A steering handle swings on two 10 mm steel pins, one in each bracket. The lock nut on a pin's inner end must be tightened, and must stay set, without anyone holding the pin's outer end. Design the head that stops the pin turning; allow 15 Nm.

Datum is the pin's axis on the bracket plate's outer face. The pin stands out 5 mm. The plate is 5 mm thick and has an M4 thread 20 mm straight below the axis; M4 x 10 screws are used. Two neighbours limit the room. A screw head of 14 mm diameter sits 17 mm toward the lifter's middle and 17 mm up. A pull pin with a 20 mm head sits 20 mm toward the middle and 25 mm down. Hands pass here, and it is outdoors. Two per lifter make 600 a year.

The pin needs an arm that reaches the M4 thread, and a flat teardrop is the smallest shape that joins the two. It is laser-cut from 5 mm S235, which welds to the steel pin. At 5 mm its outer face is flush with the pin's end, and a 10 mm screw still fills the plate's 5 mm of thread.

15 Nm over 20 mm puts 750 N on the screw, about 85 MPa in its thread section.

The round end has a 15 mm radius, which leaves nearly 10 mm of steel round the 10.2 mm pin hole for the weld. It passes the neighbouring screw head with 2 mm to spare. The tip has a 6 mm radius round a 4.5 mm hole, and the tapered side clears the pull pin's head by 4 mm. Tangent lines join the two arcs, so there is no corner to catch a glove.

The part in CadQuery (millimetres):

```python
"""Pivot flag. The teardrop head that keeps the pivot pin from turning."""

import math
import cadquery as cq

CLEAR = {3: 3.4, 4: 4.5, 5: 5.5, 6: 6.6, 8: 9}  # ISO 273 clearance holes
PIVOT_HOLE = 10.2
FLAG_T, FLAG_R, FLAG_DROP = 5, 15, 20


def polar(radius, angle):
    return radius * math.cos(math.radians(angle)), radius * math.sin(math.radians(angle))


tip_r = 6
slope = math.degrees(math.asin((FLAG_R - tip_r) / FLAG_DROP))
(x0, y0), (x1, y1) = polar(FLAG_R, -slope), polar(tip_r, -slope)

result = (
    cq.Workplane("XY")
    .moveTo(x0, y0)
    .threePointArc((0, FLAG_R), (-x0, y0))
    .lineTo(-x1, y1 - FLAG_DROP)
    .threePointArc((0, -FLAG_DROP - tip_r), (x1, y1 - FLAG_DROP))
    .close()
    .moveTo(0, 0)
    .circle(PIVOT_HOLE / 2)
    .moveTo(0, -FLAG_DROP)
    .circle(CLEAR[4] / 2)
    .extrude(FLAG_T)
)
```
